An infrared receiver sits just under the crown of a toy's head and needs a window. The signal is infrared at 38 kHz from a handset up to 5 m away, on any side of the toy.

Take the window's seat as datum. It is a flat ledge at the bottom of a round hole, 4.85 mm across, in an ABS shell whose outside lies about 0.9 mm above the ledge. Below the ledge the hole narrows to 3.8 mm. The receiver's lens is part of a ball 4 mm across. Its centre is 1.2 mm below the ledge on the hole's axis, so its top stands 0.8 mm above the ledge.

The lens should not be seen from outside. The toy weighs 96 g and will at times land on its back. 100,000 a year.

The lens ends 0.1 mm below the shell's outside, so signals from the side must come in over the hole's edge. The window is therefore a small round-topped cap, 3.4 mm high, of which about 2.5 mm shows. A handset held low is to be tested. It is injection moulded in polycarbonate, dyed so that it looks black but passes infrared. Polycarbonate also takes the knock when the toy lands on it.

The cap is 4.8 mm across, which leaves 0.05 mm in the hole for glue. Its wall is 1 mm throughout the dome, so the signal meets the same thickness from every direction.

Inside, the cavity is 2.8 mm wide and flares to 3.8 mm at the foot, the width of the hole below. At the ledge the lens is 3.2 mm across, so it has 0.3 mm all round, and 1.6 mm above its top.

The model, in OpenSCAD:

```openscad
// Dome. Black to the eye and clear to infrared.

$fn = 96;

DOME_D = 4.8;
DOME_TOP = 31.8;
DOME_SEAT = 28.4;
DOME_MOUTH = 3.8;
DOME_WALL = 1;

r = DOME_D / 2;
height = DOME_TOP - DOME_SEAT;
inner = r - DOME_WALL;
steps = $fn / 4;

// Quarter arc about the dome's centre, from the side to the top
function arc(radius) = [
    for (i = [0:steps])
        let (a = 90 * i / steps)
        [radius * cos(a), height - r + radius * sin(a)]
];

function reversed(points) = [
    for (i = [len(points) - 1:-1:0]) points[i]
];

module dome() {
    rotate_extrude()
        polygon(concat(
            [[inner, 0.6], [DOME_MOUTH / 2, 0], [r, 0]],
            arc(r),
            reversed(arc(inner))
        ));
}

dome();
```
